Six round arms, 40 mm in diameter, enter the canopy of a crop-spraying drone through 48 mm holes in a 2.5 mm plastic wall, and each needs a seal that keeps spray and wash-down water off the electronics while the arm can still be pushed in by hand from outside. The wall leans 3° from square to the arm, and inside it there is 10 mm of free depth. At one arm a 2.6 mm lead must pass in beside the tube, and at the other five water that gets in must be able to drain at the bottom; 2,400 are needed a year.

The gap to seal is 4 mm all round, and the seal must give way to a 3° lean, so this is a soft ring pressed in EPDM, which stands water and sun.

Its neck is 49 mm outside and 39 mm inside. That makes 5 mm of rubber in a 4 mm gap, a 20% squeeze that seals and holds the ring without glue. The neck is 4 mm long, so it reaches past the 2.5 mm wall. A 58 mm flange, 4 mm thick, laps the wall by 5 mm and stops the ring from being pushed through with the arm. Its outer edge is rounded.

One notch, 3 mm wide and 3 mm deep beyond the tube, runs the full length. Turned up it passes the lead; turned down it lets out water that rises to it. One mould therefore serves all six arms.

Beside the 2.6 mm lead the notch leaves up to 2.7 mm² open on top of the arm, so it is filled with neutral-cure silicone sealant there once the arm and the lead are in. This sealant gives off no acid to harm the electronics, and is cut away if the arm has to come out.

Turned down, the notch is only an overflow. Its bottom is 23 mm below the arm's axis, while the canopy's floor is 26 mm below it and the hatch in that floor 30.4 mm, so water lying there does not reach the notch. It runs out through the hatch's two grommets, whose 7 mm bores are not filled by their 2.6 mm leads, but their heads stand 1.5 mm high: up to 1.5 mm of water would stay on the hatch, among the electronics. The hatch's designer is therefore asked for a 5 mm drain hole, clear of its modules: that hole, not the notch, is the drain at the bottom.

The part in FreeCAD (millimetres):

```python
"""Root collar. A rubber ring that seals the canopy round the arm; z points out along the arm. Its notch passes a thin lead, and is then filled with sealant, or is turned down as an overflow."""

import FreeCAD as App
import Part
from FreeCAD import Vector

CANOPY_HOLE_D = 48
COLLAR_D, COLLAR_T, COLLAR_NECK, COLLAR_NOTCH, COLLAR_GRIP = 58, 4, 4, 3, 1
TUBE_D = 40

height = COLLAR_NECK + COLLAR_T
base = Vector(0, 0, -COLLAR_NECK)

flange = Part.makeCylinder(COLLAR_D / 2, COLLAR_T)
rim = [e for e in flange.Edges if e.CenterOfMass.z > COLLAR_T - 0.01]
flange = flange.makeFillet(COLLAR_T - 1.2, rim)

neck = Part.makeCylinder((CANOPY_HOLE_D + COLLAR_GRIP) / 2, COLLAR_NECK, base)
bore = Part.makeCylinder((TUBE_D - COLLAR_GRIP) / 2, height, base)
collar = flange.fuse(neck).cut(bore)

# The notch is open to the bore and has a round outer end
r = COLLAR_NOTCH / 2
x0 = TUBE_D / 2 - COLLAR_NOTCH
x1 = TUBE_D / 2 + COLLAR_NOTCH - r
a = Vector(x0, -r, -COLLAR_NECK)
b = Vector(x1, -r, -COLLAR_NECK)
c = Vector(x1, r, -COLLAR_NECK)
d = Vector(x0, r, -COLLAR_NECK)
outline = Part.Wire([
    Part.LineSegment(a, b).toShape(),
    Part.Arc(b, Vector(x1 + r, 0, -COLLAR_NECK), c).toShape(),
    Part.LineSegment(c, d).toShape(),
    Part.LineSegment(d, a).toShape(),
])
notch = Part.Face(outline).extrude(Vector(0, 0, height))

result = collar.cut(notch).removeSplitter()
Part.show(result)
```
